We need 300,000 a year of the part that keeps a robot vacuum's right wheel arm in its two open half bearings, under the chassis. Measured from the arm's pivot axis and the robot's middle plane: the chassis underside lies 22 mm below the axis; the arm turns on a 28 mm sleeve, borne from x 111 to 113.2, and on an 8 mm stub from x 146.4 to 149.4; between x 131 and 145.2 the arm swings down through the underside, behind the axis; two pilot holes for 2.9 mm screws sit 20.5 mm ahead of the axis, at x 111 and 141. The drive can pull the arm down with 16 N and along the floor with 23 N, in household dust, and a cover leaves 3.5 mm under the chassis at the edges and 5 mm at the screws.

Both bearings sit on one axis, so one ABS moulding closes them and keeps them in line.

A 2.8 mm plate lies on the chassis underside. From it a 2.3 mm leg rises to the sleeve and a 2.6 mm leg to the stub. Their hollows are 28.25 and 8.25 mm across, which gives 0.25 mm of play for turning. The legs stop 1.8 and 2.9 mm short of the axis, so they never meet the chassis halves before the plate is seated.

From x 130 to the outer leg the plate ends 1 mm ahead of the axis, because the arm swings through there.

Both screws therefore sit in front. A pull of 16 N at 20.5 mm bends the plate with 330 N·mm; across the screw line that is about 9 MPa, low for ABS. A 2.4 mm head on the full plate would stand 5.2 mm high and touch the cover, so the heads are sunk by 1 mm.

The model, in CadQuery:

```python
"""Right pivot cap."""

import cadquery as cq

DRAFT = 0.6
CLEAR = 3.2
UNDER = 74
ARM_X, PIVOT_Y, PIVOT_Z = 131, -49, 52
SLEEVE_D, SADDLE_X, TRUNNION_D, WELL_OUTER = 28, (111, 113.2), 8, 146.9
CAP_SCREWS = [(111, -69.5), (141, -69.5)]


def pad(x0, x1, y0, y1, z1, draft=DRAFT):
    """A rectangular pad, true at the plate's underside and narrowing towards z1."""
    return (
        cq.Workplane("XY", origin=((x0 + x1) / 2, (y0 + y1) / 2, UNDER))
        .rect(x1 - x0, y1 - y0)
        .extrude(z1 - UNDER, taper=draft)
    )


def rod(x0, x1, d):
    return cq.Workplane("YZ", origin=(x0, PIVOT_Y, PIVOT_Z)).circle(d / 2).extrude(x1 - x0)


def make_right_pivot_cap():
    """Closes both saddles of a wheel arm. The robot lies upside down: z points to its floor side, y to its rear, and x is measured from its middle plane. The arm's pivot axis lies at y -49, z 52."""
    outer = WELL_OUTER + 0.3
    top = UNDER + 2.8

    # Plate, with an arm over each saddle
    cap = (
        cq.Workplane("XY", origin=(0, 0, UNDER))
        .polyline([(107.5, -74.5), (145, -74.5), (outer + 3.6, -60), (outer + 3.6, PIVOT_Y - 1), (107.5, PIVOT_Y - 1)])
        .close()
        .extrude(top - UNDER, taper=1)
        .union(pad(107.5, ARM_X - 1, -74.5, PIVOT_Y + 16, top, 1))
        .union(pad(outer - 0.6, outer + 3.6, -58, PIVOT_Y + 4, top, 1))
    )

    # Saddle halves
    cap = (
        cap.union(pad(SADDLE_X[0] - 0.1, SADDLE_X[1], PIVOT_Y - 16, PIVOT_Y + 15.9, PIVOT_Z + 1.8))
        .union(pad(outer, outer + 2.6, PIVOT_Y - 3.9, PIVOT_Y + 3.9, PIVOT_Z + 1.8))
        .cut(rod(SADDLE_X[0] - 1, SADDLE_X[1] + 1, SLEEVE_D + 0.25))
        .cut(rod(outer - 1, outer + 4, TRUNNION_D + 0.25))
        .cut(
            cq.Workplane("XY", origin=(outer + 1.3, PIVOT_Y, PIVOT_Z))
            .box(4, 10, 2.9, centered=(True, True, False))
        )
    )

    # Rib
    cap = cap.union(pad(SADDLE_X[1] - 1, ARM_X - 2, PIVOT_Y - 9, PIVOT_Y - 7.4, UNDER - 5, 1))

    # Screw holes
    return (
        cap.copyWorkplane(cq.Workplane("XY", origin=(0, 0, top)))
        .pushPoints(CAP_SCREWS)
        .cboreHole(CLEAR, 5.8, 1)
    )


result = make_right_pivot_cap()
```
